Each outer wing of an unmanned aircraft needs a light spar that closes the wing ahead of the aileron and holds its hinges; with two per aircraft, 240 are made a year. Distances out are from the wing's root. The spar runs from a rib face at 231.5 mm to the wing's end at 1,206 mm, with its aft face 3 mm ahead of the hinge line. The room between the skins there falls from about 23 to 13 mm. Four hinges with 3.5 mm nylon pegs sit at 290, 640, 900 and 1,130 mm, 2.2 mm above the chord line. Round each peg a spruce block, 16 mm along the span, 8 mm high and 10 mm deep, is bonded to the spar's front face; the peg is glued over 13 mm, through spar and block. A stalled servo can push or pull on the hinges with about 70 N.

Lift is carried further forward, so this spar only has to hold four pegs and join two skins. Plywood 3 mm thick does that, with the spruce blocks to grip the pegs, and bonds well to both. Alone it would hold each peg by 33 mm² of glue, which 70 N loads with 2.1 MPa, too much to trust on nylon; with its block a peg has 143 mm² and 0.5 MPa, so no hinge may go in without one. A laser cuts the outline and the holes in one pass, which keeps the four hinges in line over the length of the aileron.

The spar fills the whole depth between the skins and tapers with the wing. Both edges are bonded along their length, so a push of 70 N on a hinge goes into the skins close by instead of bending a long thin strip. The peg holes are 3.6 mm, which leaves 0.05 mm all round for adhesive. The plate is flat and alike on both faces, so the same piece turned round fits the other wing.

CAD program (CadQuery, mm):

```python
"""Outer rear spar."""

import math
import cadquery as cq

BOND = 0.15  # glue line between a skin and what lies under it
NOSE_X = 587
JOINT_TAIL_X = 918
OUTER_SPAN, END_NOSE_X, END_TAIL_X = 1206, 678, 876
FOIL = ((0, 0), (0.008, 0.07), (0.2, 0.135), (0.6, 0.08))  # control points of one side of the section, up to its trailing edge
FOIL_INSET, FOIL_END_SLOPE = ((1, 0), (1.1, 1.45), (0, 0.8), (0, 1.35)), 0.2  # how its points move for each mm of wall
UPPER = 1
LOWER = -0.6
SKIN, TRAILING = 0.95, 0.6  # 1 mm sheet, as drawn over the tool, and as trimmed at the trailing edge
RIB = 3
OUTER_RIBS = (6, 115, 230, 390, 553, 700, 860, 1030, 1204.5)
FULL_RIBS = 3
HINGE_X, HINGE_Z, HINGE_GAP, HINGE_PEG = 828, 2.2, 3, 3.5
AILERON_HINGES = (290, 640, 900, 1130)


def surface(nose, tail, y, side, wall=0, edge=TRAILING):
    """The upper or lower curve of a wing section, one wall in from its outside."""
    chord = tail - nose
    points = [
        (nose + u * chord + wall * aft, y, h * chord * side - wall * math.copysign(down, side))
        for (u, h), (aft, down) in zip(FOIL, FOIL_INSET)
    ]
    end = (tail - max(wall - edge, 0) / (FOIL_END_SLOPE * abs(side)), y, math.copysign(max(edge - wall, 0), side))
    return cq.Edge.makeBezier([cq.Vector(*p) for p in (*points, end)])


def foil_z(plan, y, x, side, wall=0):
    """Height of a panel's surface over its chord."""
    curve, low, high = surface(*plan(y), 0, side, wall), 0, 1
    for _ in range(24):
        middle = (low + high) / 2
        point = curve.positionAt(middle, mode="parameter")
        low, high = (middle, high) if point.x < x else (low, middle)
    return point.z


def outer_plan(y):
    return NOSE_X + (END_NOSE_X - NOSE_X) * y / OUTER_SPAN, JOINT_TAIL_X + (END_TAIL_X - JOINT_TAIL_X) * y / OUTER_SPAN


UNDER_SKIN = SKIN + BOND
SPAR_OFFSET = HINGE_GAP + RIB / 2  # from a hinge line to the spars on either side
x = HINGE_X - SPAR_OFFSET
span = (OUTER_RIBS[FULL_RIBS - 1] + RIB / 2, OUTER_SPAN)
sides = (UPPER, LOWER)
hinges = [(y, HINGE_Z) for y in AILERON_HINGES]

depth = [[foil_z(outer_plan, y, x + RIB / 2, side, UNDER_SKIN) for side in sides] for y in span]
spar = (
    cq.Workplane("XZ")
    .polyline([(span[0], depth[0][1]), (span[1], depth[1][1]), (span[1], depth[1][0]), (span[0], depth[0][0])])
    .close()
    .pushPoints(hinges)
    .circle(HINGE_PEG / 2 + 0.05)
    .extrude(RIB / 2, both=True)
)

result = spar
```
